A spring unit helps to carry a robot's arm. Its round housing is open at the rear, and this part closes it. Sizes are from the housing's rear face, outward.

- Housing: 288 mm bore, 340 mm flange, eight M10 threads on a 314 mm circle.
- Piston: 278 mm across. In service its flat back comes out to 25 mm beyond the face.
- Before the unit is joined to the arm, the springs press the piston on this part with 17 kN.
- A press ram up to 65 mm across must reach the piston on the axis.
- Two M16 jack screws from the fitter's kit then push the piston off and hold it, at the same 17 kN.
- A 148 mm cap with four M6 screws on a 130 mm circle covers all these openings afterwards.
- The housing can't be made longer.
- 1,000 a year.

The piston comes out 25 mm past the housing, so a flat plate would foul it. I dish the plate instead: a rim 43 mm high stands on the flange, and a 15 mm floor lies 28 mm out, 3 mm clear of the piston. That shape would waste most of a solid blank, so it is sand-cast in ductile iron and faced on both sides.

The ram passes through a 70 mm hole. The jack threads lie 112 mm apart, clear of the ram's hole and under the cap.

Jacking is the worst load. Across the line of the screws each half of the plate carries 8.5 kN at about 100 mm, or 850 Nm. The floor alone, without the rim's help and less its holes, has 186 mm of width at 15 mm: about 120 MPa, well below the iron's yield. Eight 11 mm holes run through the full rim for long M10 screws.

One hazard stands. With the unit off the arm, these screws hold back the springs' 17 kN, which would push on for some 160 mm, far past the end of the threads, and a bare plate wouldn't say so. Its outer face therefore carries a sign of 1 mm stainless steel, 100 x 50 mm, between the cap and the screw heads: springs under load, undo the eight outer screws only in the press. Four 3 x 6 mm grooved pins hold it, as glue could let go in time. Their blind holes leave 7 mm of the floor and lie 45 mm off the line of the jack screws, so the sum above stands. The sign goes on before the plate is fitted.

The model, in CadQuery:

```python
"""End plate. Its middle hole is for the press that closes and opens the unit."""

import cadquery as cq

CLEARANCE = {4: 4.5, 5: 5.5, 6: 6.6, 8: 9, 10: 11, 12: 13.5, 16: 17.5, 20: 22, 24: 26}
CAN_R, CAN_WALL, CAN_FLANGE_R = 154, 10, 170
END_PLATE_T, END_PLATE_H = 15, 43  # dished, so that the housing is short enough for the lathe
RAM_HOLE, JACK_PITCH = 70, 112  # in the end plate, under its cap
SIGN_W, SIGN_H, SIGN_X = 100, 50, -110  # warns of the springs, between the cap and the screw heads; it has a pin 5 inside each corner

CAN_CIRCLE = 2 * CAN_FLANGE_R - 26
END_CAP_CIRCLE = 130
CAN_BORE_R = CAN_R - CAN_WALL

dish = (
    cq.Workplane("XY")
    .circle(CAN_BORE_R)
    .extrude(END_PLATE_H - END_PLATE_T)
    .faces(">Z")
    .edges()
    .fillet(3)
)

END_PLATE = (
    cq.Workplane("XY")
    .circle(CAN_FLANGE_R)
    .circle(RAM_HOLE / 2)
    .extrude(END_PLATE_H)
    .cut(dish)
)

END_PLATE = (
    END_PLATE.faces(">Z")
    .workplane(origin=(0, 0, END_PLATE_H))
    # housing screws
    .polarArray(CAN_CIRCLE / 2, 22.5, 360, 8)
    .hole(CLEARANCE[10])
    # end cap
    .polarArray(END_CAP_CIRCLE / 2, 45, 360, 4)
    .hole(6)
    # jack screws
    .pushPoints([(JACK_PITCH / 2, 0), (-JACK_PITCH / 2, 0)])
    .hole(16)
)

# warning sign
pin_hole = (
    cq.Workplane("XZ")
    .polyline([(0, 1), (1.5, 1), (1.5, -7), (0, -7.9)])
    .close()
    .revolve(360, (0, 0), (0, 1))
    .val()
)
sign_holes = (
    cq.Workplane("XY", origin=(SIGN_X, 0, END_PLATE_H))
    .rarray(SIGN_H - 10, SIGN_W - 10, 2, 2)
    .eachpoint(lambda loc: pin_hole.moved(loc), True)
)

result = END_PLATE.cut(sign_holes)
```
